A satellite receiver with a built-in compass sits high under a drone's canopy, away from the power leads. This part holds it on top of two posts.

- Datum: midway between the posts, on their top faces; y points to the tail.
- Posts: 6 mm across, tapped M3, at x ±31.
- Receiver: 50 mm across, 14 mm high, 32 g, flat underneath, centred at (0, -6) under the canopy's crown.
- At the height of the posts' tops, the canopy leaves a round space of 42 mm radius about the receiver's centre.
- Nothing magnetic may be near the compass.
- Hard landings give 12 g, about 4 N on the receiver.
- The receiver should come off without cutting anything.
- 40 a year.

Near a compass, ordinary steel is out. Phenolic laminate is non-magnetic and stiff, and a flat plate of it can be routed without any tooling of its own.

The outline is a bar with round ends, 11 mm wide, between the two posts, merged with a 46 mm disc. The disc is centred 6 mm ahead of the posts, where the receiver has to be. It is 4 mm smaller than the receiver, so its edge stays hidden and the canopy keeps its clearance, yet it leaves a broad face for adhesive tape. The tape lets go when the receiver is changed.

The plate is 2 mm thick, ample for 4 N. Fillets of 3 mm ease the corners where bar and disc meet, and a 3 mm cutter can follow them. Two 3.4 mm holes take the M3 screws, and the ends of the bar reach 36.5 mm from the middle, inside the canopy.

CAD program (FreeCAD, mm):

```python
"""GPS plate."""

import math

import FreeCAD as App
import Part
from FreeCAD import Vector

M3_CLEAR = 3.4
PLATE_T = 2
CROWN_Y = -22
MAST_X = 31
MAST_Y = -16
GPS_D = 50

SLOT_R = 11 / 2
DISC_R = GPS_D / 2 - 2
FILLET_R = 3
disc_centre = Vector(0, CROWN_Y - MAST_Y, 0)


def corner(sx, sy):
    """Fillet between slot and disc: its end on the slot, middle, and end on the disc."""
    y = sy * (SLOT_R + FILLET_R)
    x = sx * math.sqrt((DISC_R + FILLET_R) ** 2 - (y - disc_centre.y) ** 2)
    centre = Vector(x, y, 0)
    on_slot = Vector(x, sy * SLOT_R, 0)
    on_disc = disc_centre + (centre - disc_centre) * (DISC_R / (DISC_R + FILLET_R))
    direction = (on_slot - centre) + (on_disc - centre)
    middle = centre + direction * (FILLET_R / direction.Length)
    return on_slot, middle, on_disc


tr = corner(1, 1)
tl = corner(-1, 1)
bl = corner(-1, -1)
br = corner(1, -1)

# Outline, counter-clockwise from the top of the right slot end
right_top = Vector(MAST_X, SLOT_R, 0)
left_top = Vector(-MAST_X, SLOT_R, 0)
left_bottom = Vector(-MAST_X, -SLOT_R, 0)
right_bottom = Vector(MAST_X, -SLOT_R, 0)

outline = [
    Part.LineSegment(right_top, tr[0]),
    Part.Arc(tr[0], tr[1], tr[2]),
    Part.Arc(tr[2], disc_centre + Vector(0, DISC_R, 0), tl[2]),
    Part.Arc(tl[2], tl[1], tl[0]),
    Part.LineSegment(tl[0], left_top),
    Part.Arc(left_top, Vector(-MAST_X - SLOT_R, 0, 0), left_bottom),
    Part.LineSegment(left_bottom, bl[0]),
    Part.Arc(bl[0], bl[1], bl[2]),
    Part.Arc(bl[2], disc_centre - Vector(0, DISC_R, 0), br[2]),
    Part.Arc(br[2], br[1], br[0]),
    Part.LineSegment(br[0], right_bottom),
    Part.Arc(right_bottom, Vector(MAST_X + SLOT_R, 0, 0), right_top),
]
wire = Part.Wire([curve.toShape() for curve in outline])
plate = Part.Face(wire).extrude(Vector(0, 0, PLATE_T))

for x in (-MAST_X, MAST_X):
    plate = plate.cut(Part.makeCylinder(M3_CLEAR / 2, PLATE_T + 2, Vector(x, 0, -1)))

result = plate
Part.show(result)
```
